Behind the front wall of a plate reader's PC-ABS shell, one piece forms the recesses for the plate door and two switches. Depths are from the wall's outer face, heights run up it, and x is from the doorway's middle.
- The wall is 3.5 mm thick. Its openings are the doorway (139 wide, heights 107 to 199.5, arched top), one 31 mm round at x 90, height 84, and one 36.5 × 24.5 at x 90, height 39.
- The door is 133.6 wide and 15 deep, flush in front. It turns on a 3 mm pin at height 121, depth 8, and shuts on felt 1 mm thick.
- A carrier 104 mm wide, with its plate, passes at heights 131 to 156.
- Push button: 19 mm thread, 22 mm flange, 6.2 high. Rocker: body 22 × 12.8, snaps into a 2.5 mm panel. Neither may stand proud.
- A foam light seal presses on the back round the carrier's way.
- 800 a year.

Three recesses of different depth in one piece call for moulding, and PC-ABS bonds well to a shell of the same plastic. Walls are about 2.5 mm thick, as the rocker's snaps need.

A flat flange lies behind the front wall and carries the glue. It is at least 8 mm wide round the doorway and 4 mm round the rocker.

The doorway is 15 mm deep, like the door. Its floor has an opening of 110 × 31 mm, which leaves 3 mm on each side of the carrier. Round it, a seat 0.8 mm deep leaves 1.7 mm of floor, and lets the 1 mm felt stand 0.2 mm proud for the door to press on.

The pin's holes are reamed in line through both side walls to 2.97 mm, so that a knurled pin end grips.

The button's well is 10 mm deep, so the button ends 3.8 mm below the front. The rocker's is 12 mm deep. Their walls slope by 22° and 14°, which gives fingers room.

The part in FreeCAD (millimetres):

```python
"""Fascia. The floors of the doorway and switch wells, bonded behind the front wall: a piece of its own.

Here x is from the housing's middle, so the doorway's middle lies at x 29; y runs up the wall, and z out of it from its outer face.
"""

import math

import FreeCAD as App
import Part
from FreeCAD import Vector

WALL = 3.5
THIN = 2.5
DOOR_X, DOORWAY_W, SILL, LINTEL, ARCH = 29, 139, 107, 195.5, 4
DOOR_DEPTH = 15
FASCIA_RIM = 8
PIN_Z = 121
PIN_IN = 8
PIN_D = 3
FELT_Z = (123, 169)
FELT_SEAT = 0.8
SWITCH_X, BUTTON_Z, ROCKER_Z = 119, 84, 39
BUTTON_WELL, BUTTON_IN, ROCKER_WELL, ROCKER_IN = 32, 10, (38, 26), 12
SLOT_W, SLOT_Z = 108, (129, 158)  # the carrier's way out, for plates to 23 high
PRESS = 0.03
UP = Vector(0, 0, 1)


def tan(degrees):
    return math.tan(math.radians(degrees))


def rounded(x, y, z, width, height, radius):
    """Wire of a rounded rectangle centred on x, y at level z."""
    x0, x1 = x - width / 2, x + width / 2
    y0, y1 = y - height / 2, y + height / 2
    r = radius
    return Part.Wire([
        Part.makeLine(Vector(x0 + r, y0, z), Vector(x1 - r, y0, z)),
        Part.makeCircle(r, Vector(x1 - r, y0 + r, z), UP, 270, 360),
        Part.makeLine(Vector(x1, y0 + r, z), Vector(x1, y1 - r, z)),
        Part.makeCircle(r, Vector(x1 - r, y1 - r, z), UP, 0, 90),
        Part.makeLine(Vector(x1 - r, y1, z), Vector(x0 + r, y1, z)),
        Part.makeCircle(r, Vector(x0 + r, y1 - r, z), UP, 90, 180),
        Part.makeLine(Vector(x0, y1 - r, z), Vector(x0, y0 + r, z)),
        Part.makeCircle(r, Vector(x0 + r, y0 + r, z), UP, 180, 270),
    ])


def arched(width, foot, top, radius, z, offset=0):
    """Wire of the doorway with rounded corners at level z, moved outwards by offset."""
    arch_r = ((width / 2) ** 2 + ARCH ** 2) / (2 * ARCH)
    arch_y = top + ARCH - arch_r
    # centres of the corner arcs
    reach = width / 2 - radius
    x0, x1 = DOOR_X - reach, DOOR_X + reach
    y0 = foot + radius
    y1 = arch_y + math.sqrt((arch_r - radius) ** 2 - reach ** 2)
    angle = math.degrees(math.atan2(y1 - arch_y, reach))
    r = radius + offset
    return Part.Wire([
        Part.makeLine(Vector(x0, y0 - r, z), Vector(x1, y0 - r, z)),
        Part.makeCircle(r, Vector(x1, y0, z), UP, 270, 360),
        Part.makeLine(Vector(x1 + r, y0, z), Vector(x1 + r, y1, z)),
        Part.makeCircle(r, Vector(x1, y1, z), UP, 0, angle),
        Part.makeCircle(arch_r + offset, Vector(DOOR_X, arch_y, z), UP, angle, 180 - angle),
        Part.makeCircle(r, Vector(x0, y1, z), UP, 180 - angle, 180),
        Part.makeLine(Vector(x0 - r, y1, z), Vector(x0 - r, y0, z)),
        Part.makeCircle(r, Vector(x0, y0, z), UP, 180, 270),
    ])


def felt_outline(grow, z):
    return rounded(DOOR_X, sum(FELT_Z) / 2, z, DOORWAY_W - 4 + 2 * grow, FELT_Z[1] - FELT_Z[0] + 2 * grow, 1 + grow)


def prism(wire, height):
    return Part.Face(wire).extrude(Vector(0, 0, height))


def wells(grow):
    """Doorway, button well and rocker well, sunk into the front wall."""
    door = (DOORWAY_W - 0.6 + 2 * grow, SILL + 0.3 - grow, LINTEL - 0.3 + grow, 4 + grow)
    doorway = Part.makeLoft([
        arched(*door, -DOOR_DEPTH - grow),
        arched(*door, 1, (DOOR_DEPTH + grow + 1) * tan(1.2)),
    ], True, True)

    button = Part.makeCone(
        BUTTON_WELL / 2 - (BUTTON_IN + grow) * tan(22) + grow - 0.5,
        BUTTON_WELL / 2 + tan(22) + grow - 0.5,
        BUTTON_IN + grow + 1,
        Vector(SWITCH_X, BUTTON_Z, -BUTTON_IN - grow),
    )

    width, height, radius = ROCKER_WELL[0] - 1 + 2 * grow, ROCKER_WELL[1] - 1 + 2 * grow, 5.5 + grow
    inset = (ROCKER_IN + grow + 1) * tan(14)
    rocker = Part.makeLoft([
        rounded(SWITCH_X, ROCKER_Z, -ROCKER_IN - grow, width - 2 * inset, height - 2 * inset, radius - inset),
        rounded(SWITCH_X, ROCKER_Z, 1, width, height, radius),
    ], True, True)

    parts = [button, rocker]
    if not grow:
        parts.append(prism(felt_outline(0.2, -DOOR_DEPTH), -FELT_SEAT))
    return doorway.multiFuse(parts)


drilled = True

fascia = prism(
    rounded(DOOR_X, (SILL + LINTEL + ARCH) / 2, -WALL, DOORWAY_W + 20, LINTEL + ARCH - SILL + 2 * FASCIA_RIM, 6), -THIN
)
switch_plate = prism(rounded(SWITCH_X, ROCKER_Z - 15.5 + 90 / 2, -WALL, 44, 90, 8), -THIN)
fascia = fascia.fuse(switch_plate).removeSplitter()
fascia = fascia.fuse(wells(THIN))
fascia = fascia.cut(Part.makeBox(300, 300, 20, Vector(-100, -20, -WALL))).removeSplitter()
fascia = fascia.cut(wells(0))

slot = prism(rounded(DOOR_X, sum(SLOT_Z) / 2, 0, SLOT_W + 2, SLOT_Z[1] - SLOT_Z[0] + 2, 2), -20)
button_hole = Part.makeCylinder(19.2 / 2, 20, Vector(SWITCH_X, BUTTON_Z, -20))
rocker_hole = Part.makeBox(22.2, 13, 20, Vector(SWITCH_X - 22.2 / 2, ROCKER_Z - 13 / 2, -20))
fascia = fascia.cut([slot, button_hole, rocker_hole])

if drilled:
    pin_hole = Part.makeCylinder(
        (PIN_D - PRESS) / 2, DOORWAY_W + 8, Vector(DOOR_X + DOORWAY_W / 2 + 4, PIN_Z, -PIN_IN), Vector(-1, 0, 0)
    )
    fascia = fascia.cut(pin_hole)

result = fascia.removeSplitter()
Part.show(result)
```
